- One of six plates that draw in a switching arc, cut it into short arcs and cool it. The switch breaks 250 A at 690 V AC, 7,000 times.
- Datum: the mouth of the chute, on its centre line; depth runs away from the contacts.
- The plate slides from the mouth into a moulded slot, 21 mm deep. The slot is 23.4 mm wide and 1.9 mm high at the mouth, and 23.0 mm wide and 1.5 mm high at the back. The plate must not rattle.
- Neighbouring slots are 3.5 mm apart.
- A contact bridge, 8 mm thick, moves across the plates on the centre line and reaches 8 mm into the chute.
- The arc starts at the bridge's end and must be pulled deeper into the chute.
- Indoors, -5 to +40 °C, with no maintenance.
- 48 per switch, 2.4 million a year.

At 2.4 million a year this has to be a flat blank from a die. It must also be magnetic, because the arc's own field then pulls it into the steel. Plain DC01 sheet does both cheaply, and zinc plating keeps rust away.

I chose 1.5 mm thickness, which leaves 2 mm of air between plates at 3.5 mm pitch. The sides taper with the slot, from 23.4 to 23.0 mm over 21 mm, so the plate goes in easily and wedges at the end.

The notch lets the bridge through. It is 11 mm wide, which leaves 1.5 mm on each side of the bridge, and stays parallel for 7.7 mm. Beyond that it narrows to a rounded V, but where the bridge's end reaches, at 8 mm, it is still 10.9 mm wide. The arc is drawn along the notch into the V, away from the contacts, and there it meets the solid part of the plate.

About 7.6 mm of steel remains behind the V to take up heat.

The model, in FreeCAD:

```python
"""Splitter plate."""

import FreeCAD as App
import Part
from FreeCAD import Vector

CHUTE_L = 24
CHUTE_BACK = 3
SPLITTER_T = 1.5
SPLITTER_HALF = 11.7
SPLITTER_LEG = [(5.5, 8.5, 2), (5.5, 0, 0.8), (SPLITTER_HALF + 0.02, 0, 0.8), (SPLITTER_HALF - 0.21, CHUTE_L - CHUTE_BACK, 0.8)]
SPLITTER = [(0, 14, 1.5), *SPLITTER_LEG, *[(-x, y, r) for x, y, r in SPLITTER_LEG[::-1]]]

points = [Vector(x, y, 0) for x, y, r in SPLITTER]
outline = Part.makePolygon(points + points[:1])
part = Part.Face(outline).extrude(Vector(0, 0, SPLITTER_T))

for x, y, r in SPLITTER:
    middle = Vector(x, y, SPLITTER_T / 2)
    corner = [e for e in part.Edges if e.CenterOfMass.distanceToPoint(middle) < 0.001]
    part = part.makeFillet(r, corner)

result = part
Part.show(result)
```
